Link between a robot's shoulder and elbow. Origin: shoulder axis; y along it, z to the elbow axis at 585; mm.

- Shoulder output: face y −80, diameter 135; M14 at (±28, ±41), (0, ±43); 6 mm dowel (48, 0); grease port (−38, −23).
- Elbow output: same face, diameter 105; from its axis, M10 at (±30, ±20), (±33, 0); dowel (0, −34); grease port (0, 34).
- The neighbours' seal rings end at y −76; a lifting eye passes at y −156.
- Each seal ring bears a zero mark, to be met by one on this link with the arm upright and the forearm level: at the shoulder towards +x, at the elbow 30° above −x.
- A 38 mm conduit runs lengthwise, passing y −132 at z 136 and 450; a clip with an M5 screw at (22, −94, 293) holds it halfway, under a removable cover.
- M6 rubber stops: front edge (y −95, z 414) and (y −93, z 499), rear edge (y −93, z 499).
- Peak moments: 1,029 N m about the shoulder, 412 about the elbow, 900 sideways.
- Light enough for the shoulder drive. Indoors. 300 a year.

Low weight and a hollow for the conduit point to an aluminium casting. At 300 a year a sand mould with one core pays; milling from plate would turn most of the metal into chips. A356 is treated to T6 at the foundry.

The middle is a box 146 mm wide and 75 mm deep with walls of about 11 mm, open at a window under the cover. Towards each hub it dishes down to a floor 27 mm thick, so that the conduit can swing and the screws can be reached. Between the shoulder's screws and the box, sideways bending of 900 N m over 146 × 27² / 6 gives 51 MPa.

The back is milled at y −77, 1 mm clear of the seal rings. Recesses 3 mm deep centre both outputs. Each dowel enters a slot of 6.02 × 8 mm that points at the hub's centre, so it sets the angle without fighting the pilot. Both pilots and slots are cut in one set-up. O-rings in shallow recesses keep grease from the screw holes.

CAD program (CadQuery, mm):

```python
"""Upper arm. J2 is the shoulder axis, J3 the elbow axis."""

import math
import cadquery as cq

NEAR = (0, -1, 0)
FAR = (0, 1, 0)
FRONT = (-1, 0, 0)
REAR = (1, 0, 0)
PITCH = {3: 0.5, 4: 0.7, 5: 0.8, 6: 1, 8: 1.25, 10: 1.5, 12: 1.75, 14: 2}
CLEAR = {3: 3.4, 4: 4.5, 5: 5.5, 6: 6.6, 8: 9, 10: 11, 14: 15, 16: 18}
STOCK = 3
DRAFT = 1.2
LEAD_IN = 0.5
GLAND_DEEP = 1.55
DRILL_POINT, MARK_W = 140, 2  # point angle; width of the zero marks
SLOT_L, SLOT_W, SLOT_DEEP = 8, 6.02, 9  # for a dowel 6 m6 beside a pilot: the slot points at the pilot, which centres, so the dowel only clocks


def grid(us, vs):
    return [(u, v) for u in us for v in vs]


def on_y(y, points=((0, 0),)):
    return [(x, y, z) for x, z in points]


ARM_L = 585
J3_AT = (0, ARM_L)
CYCLOID_2_RATIO, CYCLOID_2_OUT = 121, 135
CYCLOID_2_BOLTS = grid((-28, 28), (-41, 41)) + grid((0,), (-43, 43))
CYCLOID_3_RATIO, CYCLOID_3_OUT = 105, 105
CYCLOID_3_BOLTS = grid((-30, 30), (-20, 20)) + grid((-33, 33), (0,))
GREASE_WAY = {121: (-38, -23), 105: (0, 34)}  # grease passage through the output, by ratio
OUTPUT_DOWEL = {121: (48, 0), 105: (0, -34)}
CONDUIT_CLIP_REACH = 28  # from the cables to the screw
OUTPUT_Y = -80
ARM_W, ARM_FOOT_R, ARM_EDGE = 146, 96, 10
ARM_BACK, ARM_FLOOR, ARM_RIM, ARM_TOP, ARM_WALL = -77, -104, -112, -152, 11  # depths along J2
BOX_FROM, BOX_TO, TROUGH_W, TROUGH_FOOT_R, TROUGH_HEAD_R, TROUGH_SLOPE = 136, 450, 102, 72, 53, 8
ARM_WINDOW_W = 62
ARM_MID = (BOX_FROM + BOX_TO) / 2
SADDLE_W, CONDUIT_CLIP_AT = 56, (22, -94, ARM_MID)  # the conduit swings in its saddles, and is clamped on a pad between them
HARNESS_SCREWS = grid((-39.5, 39.5), (-148, 0, 148))
GREASE_INLETS = [GREASE_WAY[CYCLOID_2_RATIO], (0, ARM_L + GREASE_WAY[CYCLOID_3_RATIO][1])]
ARM_STOP_X, ARM_STOP_Y, J2_STOP_Z, J3_STOP_Z = ARM_W / 2 - 0.5, -93, 414, 499
WASHERS = {14: (15, 26, 2.3), 10: (10.5, 18, 1.6)}
# kind, diameter, depth, way, spots, height above the spot, pitch
ARM_CUTS = {
    "J2 pilot": ("seat", CYCLOID_2_OUT, ARM_BACK - OUTPUT_Y, FAR, on_y(ARM_BACK)),
    "J3 pilot": ("seat", CYCLOID_3_OUT, ARM_BACK - OUTPUT_Y, FAR, on_y(ARM_BACK, [J3_AT])),
    "J2 gland": ("spot", 44, GLAND_DEEP, FAR, on_y(OUTPUT_Y)),  # the glands keep grease from the screw holes
    "J3 gland": ("spot", 40, GLAND_DEEP, FAR, on_y(OUTPUT_Y, [J3_AT])),
    "inlet glands": ("spot", 16, GLAND_DEEP, FAR, on_y(OUTPUT_Y, GREASE_INLETS)),
    "J2 heads": ("spot", WASHERS[14][1] + 0.5, 10, NEAR, on_y(ARM_FLOOR, CYCLOID_2_BOLTS), 12),
    "J2 screws": ("drill", CLEAR[14], 16, NEAR, on_y(ARM_FLOOR + 10, CYCLOID_2_BOLTS)),
    "J3 heads": ("spot", WASHERS[10][1] + 0.5, 9, NEAR, on_y(ARM_FLOOR, [(x, z + ARM_L) for x, z in CYCLOID_3_BOLTS]), 12),
    "J3 screws": ("drill", CLEAR[10], 17, NEAR, on_y(ARM_FLOOR + 9, [(x, z + ARM_L) for x, z in CYCLOID_3_BOLTS])),
    "grease inlets": ("tap through", 10, 24, NEAR, on_y(ARM_FLOOR, GREASE_INLETS), 1, 1),
    "cover screws": ("tap", 5, 10, NEAR, on_y(ARM_TOP, [(x, z + ARM_MID) for x, z in HARNESS_SCREWS])),
    "conduit clip screw": ("tap", 5, 10, NEAR, [CONDUIT_CLIP_AT]),
    "J2 front stop": ("tap through", 6, 12, FRONT, [(-ARM_STOP_X, ARM_STOP_Y - 2, J2_STOP_Z)], 1),
    "J3 front stop": ("tap", 6, 11, FRONT, [(-ARM_STOP_X, ARM_STOP_Y, J3_STOP_Z)], 1),
    "J3 rear stop": ("tap", 6, 11, REAR, [(ARM_STOP_X, ARM_STOP_Y, J3_STOP_Z)], 1),
}


def outline(points):
    """A sketch through (u, v) corners; a third number rounds that corner."""
    corners = [p[:2] for p in points]
    sketch = cq.Sketch().polygon(corners + corners[:1])
    for u, v, radius in [p for p in points if len(p) == 3]:
        sketch = sketch.vertices(cq.selectors.NearestToPointSelector((u, v, 0))).fillet(radius).reset()
    return sketch


def drawn(y, u0, u1, v0, v1, radius, height):
    """A block with rounded corners that narrows by its draft from y toward the near side."""
    plan = cq.Sketch().rect(u1 - u0, v1 - v0).vertices().fillet(radius)
    return (
        cq.Workplane("XZ", origin=((u0 + u1) / 2, y, (v0 + v1) / 2))
        .placeSketch(plan)
        .extrude(height, taper=DRAFT)
    )


def hole_sizes(kind, d, depth, pitch):
    """Drill diameter, depth of its full diameter, and depth of the tap."""
    pitch = pitch or PITCH.get(d, 0)
    if kind == "tap":
        return d - pitch, depth + 2 * pitch, depth
    if kind == "tap through":
        return d - pitch, depth + 4 * pitch, depth + 2.2 * pitch
    return d, depth, 0


def cutter(kind, d, depth, way, spots, above=0, pitch=None):
    """The turned tools of a cut, at all its spots."""
    r = d / 2
    if kind == "spot":
        wall = [(r, above), (r, -depth), (0, -depth)]
    elif kind == "seat":
        wall = [(r + LEAD_IN + above, above), (r, -LEAD_IN), (r, -depth), (0, -depth)]
    else:
        drill, deep, sized = hole_sizes(kind, d, depth, pitch)
        step = [(r, -sized), (drill / 2, -sized)] if sized else []
        wall = [(r, above), *step, (drill / 2, -deep), (0, -deep - drill / 2 / math.tan(math.radians(DRILL_POINT / 2)))]
    tool = cq.Workplane("XZ").polyline([(0, above), *wall]).close().revolve(360, (0, 0, 0), (0, 1, 0)).val()
    return cq.Compound.makeCompound([tool.moved(cq.Location(cq.Plane(spot, (0, 0, 1), way))) for spot in spots])


def zero_mark(z, angle, inner, rim, deep):
    """A groove in the back, from the radius inner out through the rim of the joint at z."""
    turn = math.radians(angle)
    plan = cq.Sketch().rect(rim + 3 - inner, MARK_W).vertices("<X").fillet(0.95)
    return (
        cq.Workplane(cq.Plane((0, ARM_BACK, z), (math.cos(turn), 0, math.sin(turn)), FAR))
        .center((inner + rim + 3) / 2, 0)
        .placeSketch(plan)
        .extrude(-deep)
    )


def dowel_slot(z, offset):
    """A dowel's slot with its lead-in, at that (x, z) offset from the centre of the pilot at z."""
    x, dz = offset
    mouth = cq.Plane((x, OUTPUT_Y, z + dz), (x, 0, dz), NEAR)
    lead_in = cq.Workplane(mouth).slot2D(SLOT_L + 2 * LEAD_IN, SLOT_W + 2 * LEAD_IN).extrude(2 * LEAD_IN, taper=45)
    return cq.Workplane(mouth).slot2D(SLOT_L, SLOT_W).extrude(SLOT_DEEP).union(lead_in)


def keyhole(plane, foot, half, blend, end):
    """An open plan: a round foot on J2 that blends into a bar, whose sides stop at end."""
    rise = math.sqrt((foot + blend) ** 2 - (half + blend) ** 2)
    share = foot / (foot + blend)
    u, v = share * (half + blend), share * rise
    return (
        cq.Workplane(plane)
        .moveTo(-half, end)
        .lineTo(-half, rise)
        .tangentArcPoint((-u, v), relative=False)
        .threePointArc((0, -foot), (u, v))
        .tangentArcPoint((half, rise), relative=False)
        .lineTo(half, end)
    )


J3_MARK_ANGLE = 150  # the marks of J2 and J3 meet those of the arm with the arm upright and the forearm level

# The cast body
top, rim = -ARM_TOP + 2, -ARM_RIM
draft_from = ARM_BACK + STOCK
crest = [(-120, -ARM_BACK), (ARM_L + 100, -ARM_BACK), (ARM_L + 100, rim), (ARM_L - 30, rim, 110), (BOX_TO + 18, top, 70), (BOX_FROM - 18, top, 70), (40, rim, 110), (-120, rim)]
side = cq.Workplane(cq.Plane((0, 0, 0), (0, 0, 1), REAR)).placeSketch(outline(crest)).extrude(110, both=True)
body = (
    keyhole(cq.Plane((0, draft_from, 0), (1, 0, 0), NEAR), ARM_FOOT_R, ARM_W / 2, 80, ARM_L)
    .threePointArc((0, ARM_L + ARM_W / 2), (-ARM_W / 2, ARM_L))
    .close()
    .extrude(top + draft_from + 2, taper=DRAFT)
    .intersect(side)
)
body = body.faces().filter(lambda f: f.normalAt().y < -0.5).edges("not |X").fillet(ARM_EDGE)

# Dished recesses that open toward the near side
trough_deep = ARM_FLOOR - ARM_TOP + 10
spread = trough_deep * math.tan(math.radians(TROUGH_SLOPE))
trough_plane = cq.Plane((0, ARM_TOP - 10, 0), (-1, 0, 0), FAR)
half = TROUGH_W / 2 + spread
foot_trough = (
    keyhole(trough_plane, TROUGH_FOOT_R + spread, half, 40, BOX_FROM - 18)
    .tangentArcPoint((half - 18, BOX_FROM), relative=False)
    .lineTo(18 - half, BOX_FROM)
    .tangentArcPoint((-half, BOX_FROM - 18), relative=False)
    .close()
    .extrude(trough_deep, taper=TROUGH_SLOPE)
    .faces(">Y").edges().fillet(6)
)
half = TROUGH_HEAD_R + spread
head_trough = (
    cq.Workplane(trough_plane)
    .moveTo(-half, ARM_L)
    .lineTo(-half, BOX_TO + 18)
    .tangentArcPoint((18 - half, BOX_TO), relative=False)
    .lineTo(half - 18, BOX_TO)
    .tangentArcPoint((half, BOX_TO + 18), relative=False)
    .lineTo(half, ARM_L)
    .threePointArc((0, ARM_L + half), (-half, ARM_L))
    .close()
    .extrude(trough_deep, taper=TROUGH_SLOPE)
    .faces(">Y").edges().fillet(6)
)
saddle = [(-SADDLE_W / 2 - 1.5, ARM_TOP - 6), (SADDLE_W / 2 + 1.5, ARM_TOP - 6), (SADDLE_W / 2, ARM_FLOOR - 1, 16), (-SADDLE_W / 2, ARM_FLOOR - 1, 16)]
saddles = cq.Workplane("XY", origin=(0, 0, BOX_FROM - 16)).placeSketch(outline(saddle)).extrude(BOX_TO - BOX_FROM + 32)
body = body.cut(foot_trough).cut(head_trough).cut(saddles)

# The box section's hollow, and the window under the harness cover
half = ARM_W / 2 - ARM_WALL - 1
room = (
    drawn(ARM_BACK - ARM_WALL, -half, half, BOX_FROM + 16, BOX_TO - 16, 12, ARM_BACK - ARM_TOP - 2 * ARM_WALL)
    .faces("<Y").edges().fillet(6)
    .faces(">Y").edges().fillet(5)
)
window = drawn(ARM_FLOOR, -ARM_WINDOW_W / 2, ARM_WINDOW_W / 2, BOX_FROM + 20, BOX_TO - 20, 8, ARM_FLOOR - ARM_TOP + 26)
x, y, z = CONDUIT_CLIP_AT
pad = drawn(y + 7, x - CONDUIT_CLIP_REACH - 8, x + 10, z - 10, z + 10, 6, 7).faces("<Y").edges().fillet(2)
arm = body.cut(room.union(window).cut(pad))

# Machining
cover_face = cq.Workplane("XZ", origin=(0, ARM_TOP, ARM_MID)).rect(ARM_W, BOX_TO - BOX_FROM + 100).extrude(STOCK + 1)
arm = (
    arm.cut(cover_face)
    .cut(zero_mark(0, 0, ARM_FOOT_R - 6, ARM_FOOT_R, 2))
    .cut(zero_mark(ARM_L, J3_MARK_ANGLE, ARM_W / 2 - 6, ARM_W / 2, 2))
)
for cut in ARM_CUTS.values():
    arm = arm.cut(cutter(*cut))
for ratio, z in ((CYCLOID_2_RATIO, 0), (CYCLOID_3_RATIO, ARM_L)):
    arm = arm.cut(dowel_slot(z, OUTPUT_DOWEL[ratio]))

result = arm
```
